The controller of our two-plunger pump must know when each plunger starts forward, twice a turn and 180 degrees apart. An optical sensor watches the end of the camshaft; design what it watches.

Take the shoulder at the shaft's end as datum. Behind it is a seat 12 mm in diameter and 0.8 mm long, with a flat 4 mm from the axis that is in line with the cam's key. An M4 screw with a 16 mm washer holds the piece on the seat. The switching edges belong at 90 degrees to the flat's direction, one each side.

The sensor's slot is 5 mm wide, centred on the datum. It covers radii from 10 mm, where it opens, to 16 mm, where it is closed. The shaft turns at up to about 75 rpm in a dry, vented housing. 300 a year.

Two events half a turn apart need only a half disc: the beam is blocked for 180 degrees and clear for 180, and each edge marks one plunger.

The half disc has a radius of 15 mm, 1 mm short of the slot's floor. A full hub of 9 mm radius carries it and stays 1 mm outside the slot's mouth, so it never blocks the beam.

The hole is a D that copies the seat with 0.05 mm of play, so the vane fits only one way round. On a flat 8.9 mm long that play allows at most about 1.3 degrees of turn before the screw is tightened. At 1 mm the sheet is thicker than the 0.8 mm seat, so the washer clamps the vane and not the shaft.

It is laser-cut from 5052 aluminium and anodised black to keep stray reflections from the sensor.

CAD program (OpenSCAD, mm):

```openscad
// Vane.

$fn = 96;

VANE_R = 15;
VANE_HUB_R = 9;
VANE_T = 1;
VANE_SEAT_D = 12;
VANE_FLAT = 4;
VANE_PLAY = 0.05;

seat_r = VANE_SEAT_D / 2 + VANE_PLAY;
seat_x = VANE_FLAT + VANE_PLAY;

module seat() {
    intersection() {
        circle(r = seat_r);
        translate([-seat_r, -seat_r])
            square([seat_r + seat_x, 2 * seat_r]);
    }
}

module hub() {
    circle(r = VANE_HUB_R);
}

module vane() {
    linear_extrude(height = VANE_T)
        difference() {
            union() {
                intersection() {
                    circle(r = VANE_R);
                    translate([0, -VANE_R])
                        square([VANE_R, 2 * VANE_R]);
                }
                hub();
            }
            seat();
        }
}

vane();
```
